- The moving valve in a self-sealing coolant plug. A server's socket pushes it in by 7.1 mm; a spring returns it.
- Datum: the plug's tip, depths inward. Bore 3.75 mm to 2.5 deep, a lead-in to 4.3 at 3.3, then 5.3 from 3.6 to 12.5, then 6.
- Shut, its face is flush with the tip, and it has to stop there by itself.
- It carries an O-ring of 2.1 mm bore and 1 mm cord, which seals in the 3.75 bore.
- The spring, 5.5 mm outside and 4.1 inside, stands on a seat 48.1 deep. It should be 27.6 long when shut, pushing with 9 N.
- Open, 2.1 l/min of water-glycol passes, in either direction, some of it from inside the spring.
- 20.7 bar behind it when shut; up to 60 °C.
- 32,000 a year.

It has to guide itself in a 6 mm bore and still let coolant by, so I make it from 4.2 mm square bar in 316. The corners, turned to 5.9, do the guiding. The four flats leave 10.6 mm²: 35,000 / 10.6 = 3.3 m/s at full flow. At this quantity, passages that come with the bar are worth having.

The guide runs from 12.5 to 20.5 behind the face. Its front corners stop on the step from 6 to 5.3, which holds the face flush, and its rear puts the spring at 27.6. Two crossed slots, 2 wide and 2 deep, let coolant out of the spring's closed end.

The head is 3.68 across. Its groove has a 2.2 floor, so the 1 mm cord is squeezed to 0.775, or 22%. Between head and guide the neck is 2.6. Pushed in, the head stands in the 5.3 bore with 11.4 mm² round it, and 8.2 round its O-ring, which is the tightest place round this piece, at 4.3 m/s.

The model, in FreeCAD:

```python
"""Poppet."""

import FreeCAD as App
import Part
from FreeCAD import Vector

MOUTH = 3.75
POPPET_HEAD, POPPET_NECK, POPPET_SHOULDER, POPPET_LENGTH = 2.5, 2.6, 12.5, 20.5
POPPET_SQUARE, POPPET_GUIDE, POPPET_SLOT = 4.2, 5.9, 2  # coolant passes two slots and the square's four sides
SEAL_FLOOR, SEAL_START, SEAL_END = 2.2, -1.9, -0.6
POPPET_OUT = [(POPPET_GUIDE, -POPPET_LENGTH), (POPPET_GUIDE, -POPPET_SHOULDER), (POPPET_NECK, -POPPET_SHOULDER),
              (POPPET_NECK, -POPPET_HEAD), (MOUTH - 0.07, -POPPET_HEAD), (MOUTH - 0.07, 0)]


def centred_box(x, y, z, height=0):
    """Box centred on the axis at the given height."""
    return Part.makeBox(x, y, z, Vector(-x / 2, -y / 2, height - z / 2))


groove = Part.makeCylinder(MOUTH / 2, SEAL_END - SEAL_START, Vector(0, 0, SEAL_START)).cut(
    Part.makeCylinder(SEAL_FLOOR / 2, SEAL_END - SEAL_START, Vector(0, 0, SEAL_START))
)
slots = centred_box(POPPET_GUIDE, POPPET_SLOT, 2 * POPPET_SLOT, -POPPET_LENGTH).fuse(
    centred_box(POPPET_SLOT, POPPET_GUIDE, 2 * POPPET_SLOT, -POPPET_LENGTH)
).removeSplitter()

points = [Vector(0, 0, -POPPET_LENGTH)] + [Vector(d / 2, 0, z) for d, z in POPPET_OUT] + [Vector(0, 0, 0)]
profile = Part.Face(Part.makePolygon(points + [points[0]]))
poppet = profile.revolve(Vector(0, 0, 0), Vector(0, 0, 1), 360)
poppet = poppet.cut(groove)
poppet = poppet.common(centred_box(POPPET_SQUARE, POPPET_SQUARE, 2 * POPPET_LENGTH))
poppet = poppet.cut(slots).removeSplitter()

result = poppet
Part.show(result)
```
